Part: lower eye of the spring balancer on a palletizing robot. It joins the balancer's rod to a pin on the robot's frame. Yearly need: 1,000.

Datum is the pin's axis, with the eye's middle plane across it.

- Bearing: sealed spherical roller bearing, 62 mm outside, 25 mm wide, centred 2.5 mm to the inner side of the middle plane.
- Inner side: a thrust washer of 70 mm runs against the eye, 19.8 mm from the middle plane.
- Outer side: a round cap presses 9.8 mm deep into the bearing's seat, and its 70 mm rim rests on the eye 20 mm from the middle plane.
- Rod: 60 mm thick, square end 208 mm from the pin, joined by an M24 stud that enters the eye by 24 mm.

The load only pulls, between 1.7 and 17.2 kN, once in each stroke of the arm. The eye swings on its pin and is washed down daily.

An eye with a long round neck wastes much metal if cut from solid. I cast it in ductile iron and machine the two faces, the seat and the neck's end.

The ring is 86 mm across, which leaves about 12 mm round the bearing. Its two sides give some 970 mm², so the mean stress at 17.2 kN is 18 MPa. Bending of the ring adds to that, and the iron has ample margin.

The seat is bored from the outer side, 61.98 mm wide. A lip of about 5 mm with a 55 mm opening stops the bearing on the inner side. Beyond the bearing 10 mm of the same bore remains for the cap, so one tool makes both.

The neck widens from the ring to 60 mm, flush with the rod, and ends in a faced shoulder. The M24 thread is 30 mm deep, so the stud's 24 mm never bottoms. At full load the stud sees 17,200 / 353 = 49 MPa.

The model, in CadQuery:

```python
"""Balancer eye."""

import math
import cadquery as cq

STOCK, DRAFT, LEAD_IN = 3, 1.5, 1  # on castings
SEAT_FIT = 0.02
EYE_BEARING_D = 62  # sealed spherical roller bearing 22206
EYE_R = 43
EYE_WIDTH = 40
EYE_LIP = 5
THRUST_PLAY = 0.2
PULL_ROD_D = 60
PULL_NECK = 208
EYE_LIP_D = EYE_BEARING_D - 7
STUD_D, STUD_PITCH, STUD_DEPTH = 24, 3, 30


def boss(r, height, edge, draft=DRAFT):
    top_r = r - height * math.tan(math.radians(draft))
    return (
        cq.Workplane("XZ")
        .polyline([(0, 0), (r, 0), (top_r, height), (0, height)])
        .close()
        .revolve(360, (0, 0, 0), (0, 1, 0))
        .faces(">Z")
        .edges()
        .fillet(edge)
    )


def balancer_eye_body():
    eye = boss(EYE_R, EYE_WIDTH / 2 + STOCK, 5).mirror("XY", union=True)
    neck = (
        cq.Workplane("XY")
        .polyline([(28, 0), (28, 18), (48, 27), (62, PULL_ROD_D / 2), (PULL_NECK, PULL_ROD_D / 2), (PULL_NECK, 0)])
        .close()
        .revolve(360, (0, 0, 0), (1, 0, 0))
    )
    return eye.union(neck)


# outer face and inner face
face_r = EYE_R + 2
outer_face = cq.Workplane("XY", origin=(0, 0, EYE_WIDTH / 2)).circle(face_r).extrude(11)
inner_face = cq.Workplane("XY", origin=(0, 0, THRUST_PLAY - EYE_WIDTH / 2)).circle(face_r).extrude(-11)

# bearing seat
eye_room = cq.Workplane("XY").circle(EYE_LIP_D / 2).extrude(55, both=True)
seat_r = (EYE_BEARING_D - SEAT_FIT) / 2
seat_bottom, seat_top = EYE_LIP - EYE_WIDTH / 2, EYE_WIDTH / 2
bearing_seat = (
    cq.Workplane("XZ")
    .polyline([
        (0, seat_bottom),
        (seat_r, seat_bottom),
        (seat_r, seat_top - LEAD_IN),
        (seat_r + LEAD_IN, seat_top),
        (0, seat_top),
    ])
    .close()
    .revolve(360, (0, 0, 0), (0, 1, 0))
)

# stud thread
neck_face = cq.Workplane("YZ", origin=(PULL_NECK, 0, 0))
stud_thread = neck_face.circle(STUD_D / 2).extrude(-STUD_DEPTH)
tap_drill = neck_face.circle((STUD_D - STUD_PITCH) / 2).extrude(-(STUD_DEPTH + 4 * STUD_PITCH))

result = (
    balancer_eye_body()
    .cut(eye_room)
    .cut(outer_face)
    .cut(bearing_seat)
    .cut(inner_face)
    .cut(stud_thread)
    .cut(tap_drill)
)
```
